We need the rear member of the frame round a jewelry box's hinged lid, 20,000 a year. Take its lower edge and the middle of its length as datum. The bare frame is 304 mm wide and 26 high. Side members 9 mm thick butt against this one from the front and end 4 mm short of the frame's outer rear face. A lid board 6 mm thick lies on the frame with its underside at 20.5 mm; its rear edge also stops 4 mm short of the outer face. Two hinges are screwed on from outside with 2.5 x 10 wood screws at 61 and 79 mm to either side, 12.5 mm up. Hinge leaf and covering take up 2 mm of each screw. Snatching the box up by its lid puts 100 N on the hinges, along this face. Screw tips must not show inside, and our router works from one face only. A liner of velvet on card, 1 mm thick, is glued over the inner face.

The screws settle the thickness. Each goes 8 mm into the wood, so in a 9 mm MDF board the tip stops 1 mm short of the inner face. The four screws share 100 N, 25 N each, and press on the board with 25 / (2.5 x 8) = 1.3 MPa, which is little.

The board is sawn to 304 x 26 mm and routed from its inner face. A rebate along the top leaves a 4 mm lip behind the lid board and a 5 mm ledge under it, so the board is glued on two faces. Rebates 9 mm wide at the ends leave the same 4 mm lip over the side members. They locate the corners while the glue sets and give each joint two glued faces.

The four pilot holes are 1.7 mm and go right through, so they can be drilled in the same setting. The liner covers their inner ends. They lie below the long rebate, in the full thickness.

The model, in OpenSCAD:

```openscad
/* Rear rim. Its outer face lies on z = 0, and y = 0 is at half its height, 13 mm above the lower edge.

The heights in LEAF_HOLES count from the hinge pin, 0.5 mm below that edge.
*/

$fn = 96;

SKIN = 0.5;
THICK = 9;
BOARD = 6;
LIP = 4;
WIDTH = 305;
RIM_H = 27;
HINGE_X = 70;
LEAF_HOLES = [[-9, 13], [9, 13]];
HINGE_SCREWS = [for (side = [-1, 1], hole = LEAF_HOLES) [side * HINGE_X + hole[0], hole[1]]];
PILOT = 1.7;
RIM = [WIDTH - 2 * SKIN, RIM_H - 2 * SKIN];
PAST = 20;  // how far a cut runs past the piece
EPS = 0.1;  // overlap of a cutter with the face that it opens

// A cutter right across the board, along x or y.
module groove(along, middle, width, floor) {
    center = along == "x" ? [0, middle] : [middle, 0];
    size = along == "x" ? [2 * WIDTH, width] : [width, 2 * WIDTH];
    translate([center[0], center[1], floor])
        linear_extrude(PAST)
            square(size, center = true);
}

module rim() {
    difference() {
        linear_extrude(THICK)
            square(RIM, center = true);

        groove("x", (RIM_H - BOARD) / 2, BOARD, LIP);

        for (end = [-1, 1])
            groove("y", end * (RIM[0] - THICK + EPS) / 2, THICK + EPS, LIP);
    }
}

difference() {
    rim();

    for (screw = HINGE_SCREWS)
        translate([screw[0], screw[1] - RIM_H / 2, -EPS])
            cylinder(d = PILOT, h = THICK + 2 * EPS);
}
```
